A trolley rolls along a 33.7 x 3.2 mm pipe rail under greenhouse trusses, and something must hold that rail up without stopping it.

From the rail's axis: the truss clip takes an M12 thread directly above, at 350 to 430 mm. Trolley wheels rise to 74 mm, and their axles reach 33 mm outward. Beside the rail, only the band between 9.8 mm above and 9.8 mm below its axis is free of wheels and rollers. A post passes 107 mm outward. The rail has a 12.5 mm hole in its outer side and a 6.6 mm hole opposite.

Each support carries up to 500 N in wet, fertiliser-laden air. Quantity: 1,800 a year.

The free band beside the rail is 19.7 mm high, so a 12 mm rod can enter sideways with 3.8 mm above and below. That decides the form: a C that goes round the wheels.

The upright leg stands 58 mm out, which leaves 19 mm to the axle ends and 43 mm to the post. At 100 mm above the rail's axis the rod turns inward and comes back over the rail, so the 80 mm of M12 thread is pulled straight. The bent leg takes 500 x 58 = 29 N m, or 171 MPa in 12 mm rod, about half the yield of S355.

The inner end is tapped M6, 14 mm deep. A screw through the rail's small hole draws it against the far wall. All bends have a 20 mm radius, so one tool makes them. The rod is bent, threaded undersize to leave room for the zinc, hot-dip galvanised, and only then tapped.

CAD program (build123d, mm):

```python
"""Rail hanger. Enters the rail from the side, between the flanges of wheels and rollers, and is drawn tight by an M6 screw; M12 at the truss."""

from math import radians, sqrt, tan
from build123d import *

RIGHT = (1, 0, 0)
BACK = (0, 1, 0)
UP = (0, 0, 1)
CUT = Mode.SUBTRACT
PITCH = {3: 0.5, 4: 0.7, 5: 0.8, 6: 1, 8: 1.25, 10: 1.5, 12: 1.75, 16: 1.5, 22: 1.5}
RAIL_D, RAIL_WALL = 33.7, 3.2
HANGER_D = 12
HANGER_OUT = 58
HANGER_H = 430
HANGER_R = 20
HANGER_TAP = 14
HANGER_KNEE, HANGER_CRANK = 100, 60  # above the wheels the rod turns in, so that its thread stands over the rail
ROD_ROOT = sqrt((RAIL_D / 2 - RAIL_WALL) ** 2 - (HANGER_D / 2) ** 2)  # a hanger's end bears on the rail's far wall


def at(point, z=UP, x=None):
    """A place whose z axis, and x axis if given, point the ways named."""
    return Location(Plane(origin=point, z_dir=z, x_dir=x or (BACK if abs(tuple(z)[0]) > 0.99 else Vector(RIGHT) - Vector(z).normalized() * Vector(z).normalized().X)))


def rod(start, way, length, d, mode=Mode.ADD):
    """A round boss or bore."""
    with Locations(at(start, way)):
        Cylinder(d / 2, length, align=(Align.CENTER, Align.CENTER, Align.MIN), mode=mode)


def swept(path, d, bore=0):
    """Wire or hose along a path."""
    with BuildSketch(Plane(origin=path @ 0, z_dir=path % 0)) as section:
        Circle(d / 2)
        if bore:
            Circle(bore / 2, mode=CUT)
    sweep(section.sketch, path)


def bent_wire(corners, d, radius):
    points = [Vector(corner) for corner in corners]
    with BuildLine() as path:
        start = points[0]
        for a, b, c in zip(points, points[1:], points[2:]):
            into, out = (b - a).normalized(), (c - b).normalized()
            setback = radius * tan(radians(into.get_angle(out) / 2))
            Line(start, b - into * setback)
            start = TangentArc(b - into * setback, b + out * setback, tangent=into) @ 1
        Line(start, points[-1])
    swept(path.wire(), d)


def drilled(holes):
    """Holes as (mouth, way, depth, diameter)."""
    for hole in holes:
        rod(*hole, CUT)


HANGER_PATH = [(0, 0, HANGER_H), (0, 0, HANGER_KNEE + HANGER_OUT / tan(radians(HANGER_CRANK))), (HANGER_OUT, 0, HANGER_KNEE), (HANGER_OUT, 0, 0),
               (-ROD_ROOT, 0, 0)]
HANGER_CORE = (HANGER_PATH[-1], RIGHT, HANGER_TAP + 4, 6 - PITCH[6])

with BuildPart() as part:
    bent_wire(HANGER_PATH, HANGER_D, HANGER_R)
    drilled([(HANGER_PATH[-1], RIGHT, HANGER_TAP, 6), HANGER_CORE])

result = part.part
```
